- Outer shell of a training manikin's upper arm, from the twist joint to the elbow; skin-like, life-size.
- Datum: the flat upper face, on the limb's axis.
- Upper face: meets a shoulder 82 mm wide and 84 deep, through a 58 mm rubber disc. An M6 cap screw (head 10 mm) on the axis draws them together with 130 N. Its head lies inside this part and is reached before the elbow is fitted.
- Elbow: a 9 mm cross pin, 119 mm below the datum. The forearm's round ears, 30 mm in radius, stand 46 mm apart inside, with a rubber washer 38 x 1.2 mm on each side.
- Between the ears, the forearm's cup has a 32.8 mm radius about the pin. Its rear lip ends 10 mm past the pin and must stop the straight arm. The elbow bends 110 degrees.
- Load: 50 N on the hand, 315 mm beyond the elbow, against that stop.
- Indoor use, wiped clean.
- 800 a year.

A closed, hollow, skin-like limb at this volume suits rotomoulded vinyl, with a 4 mm wall. The holes are drilled afterwards.

The elbow end is a crowned barrel about the pin, 32 mm in radius at its middle. That leaves 0.8 mm to the forearm's cup, so the seam stays close at every bend. It is 44 mm wide between the ears, which leaves 1 mm a side for each squeezed washer.

Behind the barrel the arm's skin runs on 9 mm past the pin and ends in a small step. The forearm's lip closes on it when the arm is straight. 50 N at 315 mm is 15.8 N m; over 32 mm that is 490 N, and on two 4 mm walls at a 9 mm pin about 7 MPa.

The screw must get inside a closed shell. An 11 mm hole in the end of the barrel, on the limb's axis, passes its 10 mm head and then the key. Left open, this hole would let wiping liquid into the shell: from about 62 degrees of bend the forearm's lip uncovers it at the point of the elbow, where it would also show. So a soft skin-coloured silicone plug, 12 mm across and 26 mm long, is pressed in flush with the barrel once the screw is set. Its flat end clears the forearm's cup by 0.3 mm. The elbow's pin, fitted afterwards, lies 32 - 4.5 = 27.5 mm in, so a knock can push the plug in by 1.5 mm at most. To reach the screw again, the elbow is taken off and the plug hooked out.

CAD program (build123d, mm):

```python
"""Upper arm. The origin is on the shoulder's hinge, 140.9 mm above the brief's datum; X points up the arm and Z to the front."""

import math
from bisect import bisect
from collections import namedtuple
from functools import cache
from itertools import accumulate
from build123d import *

LEFT, RIGHT = -1, 1
FAR = 300
UPPER_ARM = 260
TWIST_X = 140
ARM_WALL = 4
SEAM = 0.8
INNER_ROUND = 0.7
SHIN_WIDTH = 77
ELBOW_R, ELBOW_CROWN, ELBOW_TONGUE, ELBOW_EAR_R, ELBOW_LIP = 32, 125, 44, 30, 10
ARM = [(-274, 28, -34, 20, 0, (2, 2.5)), (-251, 31, -34.5, 24, 0, (2, 2.5)), (-230, 33.5, -35.5, 19, 0, (2, 2.4)), (-210, 36, -38, 31), (-188, 39, -40, 39),
       (-164, 41, -42, 42), (-130, 41, -42, 42)]
ELBOW_WIDTH = SHIN_WIDTH
SLEEVE_HOLE = 9.2
DISC_GAP = 0.9
PITCH = {2: 0.4, 3: 0.5, 4: 0.7, 5: 0.8, 6: 1, 8: 1.25}  # ISO 261
HANGING, STANDING = (Align.CENTER, Align.CENTER, Align.MAX), (Align.CENTER, Align.CENTER, Align.MIN)


def filled(row):
    """A row with all its figures: x, half width, back, front, widest line, fullness in front and behind, shift."""
    x, half, back, front, mid, full, shift = *row, *(0, 2, 0)[len(row) - 4:]
    return (x, half, back, front, mid, *(full if isinstance(full, tuple) else (full, full)), shift)


def dome(row, depth):
    """Rows that round off an end, from its tip inward."""
    x, half, back, front, mid, *rest = row
    return [(x + depth * (1 - math.cos(a)), half * math.sin(a), mid + (back - mid) * math.sin(a), mid + (front - mid) * math.sin(a), mid, *rest)
            for a in map(math.radians, range(10, 91, 10))] if depth else [row]


def stations(rows, ends=(0, 0), count=24):
    """Evenly spaced rows on fair curves through the given ones; ends are the depths of the domes."""
    rows = [filled(r) for r in rows]
    rows = dome(rows[0], ends[0]) + rows[1:-1] + dome(rows[-1], -ends[1])[::-1]
    steps = [math.hypot(b[0] - a[0], max(abs(v - u) for u, v in zip(a[1:4], b[1:4]))) for a, b in zip(rows, rows[1:])]
    rates = [[(v - u) / h for u, v in zip(a, b)] for a, b, h in zip(rows, rows[1:], steps)]
    slopes = [rates[0], *([2 * p * q / (p + q) if p * q > 0 else 0 for p, q in zip(a, b)] for a, b in zip(rates, rates[1:])), rates[-1]]
    run, out = [0, *accumulate(steps)], []
    for i in range(count):
        k = min(bisect(run, s := run[-1] * i / (count - 1)), len(steps)) - 1
        t, h = (s - run[k]) / steps[k], steps[k]
        out.append([(1 + 2 * t) * (1 - t) ** 2 * a + t * (1 - t) ** 2 * h * p + t * t * (3 - 2 * t) * b + t * t * (t - 1) * h * q
                    for a, b, p, q in zip(rows[k], rows[k + 1], slopes[k], slopes[k + 1])])
    return out


def ring(row, around):
    """Points round one section, from the middle of the back; around gives their number on a rear and on a front quarter."""
    x, half, back, front, mid, full_front, full_back, shift = row
    side = []
    for high, power, count, start in ((back - mid, full_back, around[0], 90), (front - mid, full_front, around[1], 0)):
        turns = [math.radians(abs(start - k)) for k in range(91)]
        fine = [(half * math.cos(t) / (r := (math.cos(t) ** power + math.sin(t) ** power) ** (1 / power)), mid + high * math.sin(t) / r) for t in turns]
        run = [0, *accumulate(map(math.dist, fine, fine[1:]))]
        for k in range(count):
            i = bisect(run, s := run[-1] * k / count) - 1
            side.append([u + (v - u) * (s - run[i]) / (run[i + 1] - run[i]) for u, v in zip(fine[i], fine[i + 1])])
    return [Vector(x, shift + y, z) for y, z in (*side, (0, front), *((-y, z) for y, z in side[:0:-1]))]


def levelled(points):
    """The points of an end section, laid into one plane."""
    centre = sum(points, Vector()) / len(points)
    normal = sum(((a - centre).cross(b - centre) for a, b in zip(points, points[1:] + points[:1])), Vector()).normalized()
    return [p - normal * (p - centre).dot(normal) for p in points]


def skin(rows, wall=0, ends=(0, 0), count=24, around=(6, 6), shape=None):
    """A smooth solid lofted along X through rows. shape moves each point of it; with wall it is the room inside."""
    net = [[shape(p) if shape else p for p in ring(r, around)] for r in stations(rows, ends, count)]
    n = len(net[0])
    if wall:
        net = [[p - (r[(j + 1) % n] - r[j - 1]).cross(net[min(i + 1, count - 1)][j] - net[max(i - 1, 0)][j]).normalized() * wall
                for j, p in enumerate(r)] for i, r in enumerate(net)]
    net = [levelled(net[0]), *net[1:-1], levelled(net[-1])]
    return Solid.make_loft([Wire([Edge.make_spline(r, periodic=True, parameters=list(range(n + 1)))]) for r in net])


def slab(x=(-3 * FAR, 3 * FAR), y=(-2 * FAR, 2 * FAR), z=(-2 * FAR, 2 * FAR), wall=0):
    """All that lies between the given planes, less a wall."""
    return Solid.make_box(*(b - a - 2 * wall for a, b in (x, y, z)), Plane((x[0] + wall, y[0] + wall, z[0] + wall)))


Bore = namedtuple("Bore", "at out d depth tapped blind", defaults=(False, False))
HEADWARD = (1, 0, 0)
FOOTWARD = (-1, 0, 0)


def facing(at, out, x_dir=None):
    """A plane at that point whose Z looks along out."""
    out = Vector(out).normalized()
    x_dir = Vector(x_dir or ((0, 1, 0) if abs(out.X) > 0.9 else (1, 0, 0)))
    return Plane(at, x_dir - out * x_dir.dot(out), out)


def seat(hole, lift=0):
    """Where a screw or washer stands on a hole."""
    return facing(hole.at, hole.out).location * Pos(Z=lift)


def drill(holes, mode=Mode.SUBTRACT):
    """Drills the part that is being built."""
    for hole in holes:
        with Locations(seat(hole)):
            Cylinder(hole.d / 2, hole.depth, align=HANGING, mode=mode)
            if hole.blind:
                Cylinder(tap_drill(hole.d) / 2, hole.depth + 3 * PITCH[hole.d], align=HANGING, mode=mode)


def tap_drill(d):
    return round(d - PITCH[d] + 0.01, 1)


def eased(room, radius):
    """The melt leaves no knife edge inside a shell."""
    sides = {}
    for face in room.faces():
        for edge in face.edges():
            sides.setdefault(edge, []).append(face)
    sharp = [edge for edge, pair in sides.items() if any(pair[0].normal_at(edge @ t).get_angle(pair[-1].normal_at(edge @ t)) > 100 for t in (0.02, 0.5, 0.98))]
    return room.solid().fillet(radius, sharp) if sharp else room


def elbow_profile(inset, width):
    """The elbow is a crowned barrel about its bolt, so that its seams stay close at every bend."""
    with BuildSketch() as profile:
        Rectangle(2 * ELBOW_R, width, align=(Align.MAX, Align.CENTER))
        with Locations((ELBOW_CROWN - ELBOW_R, 0)):
            Circle(ELBOW_CROWN - inset, mode=Mode.INTERSECT)
    return profile.face()


@cache
def upper_arm_form(wall):
    """It ends in the middle of the elbow's barrel; the forearm's ears are the barrel's ends. The point of the elbow stops the forearm's lip when the arm is straight."""
    with BuildPart() as ear_room:
        Cylinder(ELBOW_EAR_R + SEAM, ELBOW_WIDTH, align=STANDING)
        if wall:
            offset(amount=wall)
    with BuildPart() as form:
        add(skin(ARM, wall, count=20))
        add(slab(x=(SEAM - UPPER_ARM - ELBOW_LIP - wall / 7, -TWIST_X - DISC_GAP), wall=wall), mode=Mode.INTERSECT)
        with Locations((-UPPER_ARM, 0, 0)):
            add(Solid.revolve(elbow_profile(wall, ELBOW_WIDTH), 360, Axis.Y))
        with Locations([facing((-UPPER_ARM, s * ELBOW_TONGUE / 2, 0), (0, s, 0), FOOTWARD) for s in (LEFT, RIGHT)]):
            add(ear_room.part, mode=Mode.SUBTRACT)
    return form.part


def cross_hole(at, width, d=SLEEVE_HOLE):
    x, _, z = at
    return Bore((x, -width / 2 - 1, z), (0, -1, 0), d, width + 2)


def swivel_hole(x, out):
    """The sprung bolt's hole in a limb's flat end."""
    return Bore((x, 0, 0), out, 6.1, ARM_WALL + 1)


UPPER_ARM_HOLES = [swivel_hole(-TWIST_X - DISC_GAP, HEADWARD), cross_hole((-UPPER_ARM, 0, 0), ELBOW_TONGUE),
                   Bore((-UPPER_ARM - ELBOW_R - 1, 0, 0), FOOTWARD, 11, 9)]  # the key's way to the twist bolt, closed with a soft plug
form = upper_arm_form
wall = ARM_WALL
windows = ()
holes = UPPER_ARM_HOLES
rounding = INNER_ROUND
sinks = ()

with BuildPart() as shell:
    add(form(0))
    add(eased(form(wall), rounding), mode=Mode.SUBTRACT)
    with BuildPart(mode=Mode.SUBTRACT):
        for window in windows:
            with BuildSketch(window.plane):
                add(window.outline)
            extrude(amount=-window.depth)
        drill(holes, Mode.ADD)
        for sink in sinks:
            add(sink)

result = shell.part
```
